In a snap switch, a handle's finger pushes this lever past dead centre, and a spring then throws it on. It swings ±30° on a bush with a 13 mm neck. Angles are about that axis at mid-travel: the striker pin sits at 90°, 30 mm out, and the spring's crank pin at 177°, 55 mm out, both with 6 mm necks. The finger is 16 mm wide with its inner face 24 mm out. It swings ±45° about −90° between the handle's own stops, which it must reach first, and has 30° of lost motion. A fixed lock pin stands at 5°, 30 mm out: its 4 mm stem must let the lever pass, and its 11 mm body, raised when the cover opens, must bar it at off, −30°. The spring gives 262 N; a welded blade puts 600 N on the opening side's finger contact and 667 N on the striker. Output is 3,000 switches yearly.

Finger and lock pin meet this lever at its own level, and pins reach the rest, so it is a flat plate. It is laser cut from 2.66 mm S355 and zinc plated.

Arms 17 mm wide carry the striker and the crank pin. Two ears face the finger, each 33.9° from the middle. That is the finger's half angle of 18.4°, plus 15° of lost motion, plus 0.5° so that the handle reaches its stops before it presses on the lever.

The opening ear takes the welded-blade load. It is 8.2 mm wide where it leaves the hub, and 600 N × 8.3 mm = 5.0 N·m gives about 165 MPa there, under half of the yield.

A wing of 27.3 mm radius works with the lock pin. It passes the 4 mm stem with 0.7 mm to spare, but the 11 mm body overlaps it by 2.8 mm. At off the wing ends about 2° short of the raised body, so the lever is stopped almost at once.

CAD program (FreeCAD, mm):

```python
"""Rocker. Striker toward +y, crank toward -x, two ears for the handle's finger toward -y, and toward +x a wing that the lock pin bars at off."""

from math import atan2, cos, degrees, radians, sin
import FreeCAD as App
import Part
from FreeCAD import Vector

G12 = 2.66
ROLLED = 1  # the height of a bush's rolled rim
TURN = 90
ROCK = 60
STRIKER_R = 30
CRANK = 55
CRANK_ANGLE = 177  # the striker meets the part that it drives 12 degrees past dead centre on opening, 6 on closing
AXLE_D = 10
BUSH_L = 8
FINGER_R = 24
FINGER_W = 16
EAR_ANGLE = degrees(atan2(FINGER_W / 2, FINGER_R)) + (TURN - ROCK) / 2 + 0.5  # the handle meets its stops before it presses on the lever
LOCK_R = 30
LOCK_ANGLE = 5
LOCK_STEM = 4
PIN_TAIL = (6, G12)
ROCKER_BUSH = (AXLE_D, (15.875, BUSH_L - G12 - ROLLED), (13, G12))


def polar(r, angle):
    return Vector(r * cos(radians(angle)), r * sin(radians(angle)), 0)


def arm(length, angle, width):
    """A bar from the axle to a pin, round at the pin."""
    w = width / 2
    edges = [
        Part.makeLine(Vector(0, -w, 0), Vector(length, -w, 0)),
        Part.Arc(Vector(length, -w, 0), Vector(length + w, 0, 0), Vector(length, w, 0)).toShape(),
        Part.makeLine(Vector(length, w, 0), Vector(0, w, 0)),
        Part.makeLine(Vector(0, w, 0), Vector(0, -w, 0)),
    ]
    bar = Part.Face(Part.Wire(edges)).extrude(Vector(0, 0, G12))
    return bar.rotated(Vector(0, 0, 0), Vector(0, 0, 1), angle)


left, right = -90 - EAR_ANGLE, -90 + EAR_ANGLE
wing_end = ROCK / 2 + LOCK_ANGLE - 10.5
pins = [(STRIKER_R, 90), (CRANK, CRANK_ANGLE)]

# the rim, counterclockwise: radius, start angle, end angle
rim = [
    (33, left - 28, left),
    (17, left, right),
    (33, right, right + 18),
    (LOCK_R - LOCK_STEM / 2 - 0.7, right + 18, wing_end),
    (17, wing_end, left - 28 + 360),
]
edges = []
for i, (r, start, end) in enumerate(rim):
    next_r = rim[(i + 1) % len(rim)][0]
    edges.append(Part.Arc(polar(r, start), polar(r, (start + end) / 2), polar(r, end)).toShape())
    edges.append(Part.makeLine(polar(r, end), polar(next_r, end)))
rocker = Part.Face(Part.Wire(edges)).extrude(Vector(0, 0, G12))

# round every corner of the outline
corners = [e for e in rocker.Edges if e.BoundBox.ZLength > G12 / 2]
rocker = rocker.makeFillet(1, corners)

rocker = rocker.multiFuse([arm(r, angle, 17) for r, angle in pins]).removeSplitter()

rocker = rocker.cut(Part.makeCylinder(ROCKER_BUSH[2][0] / 2 + 0.05, G12))
for r, angle in pins:
    rocker = rocker.cut(Part.makeCylinder(PIN_TAIL[0] / 2 + 0.05, G12, polar(r, angle)))

result = rocker
Part.show(result)
```
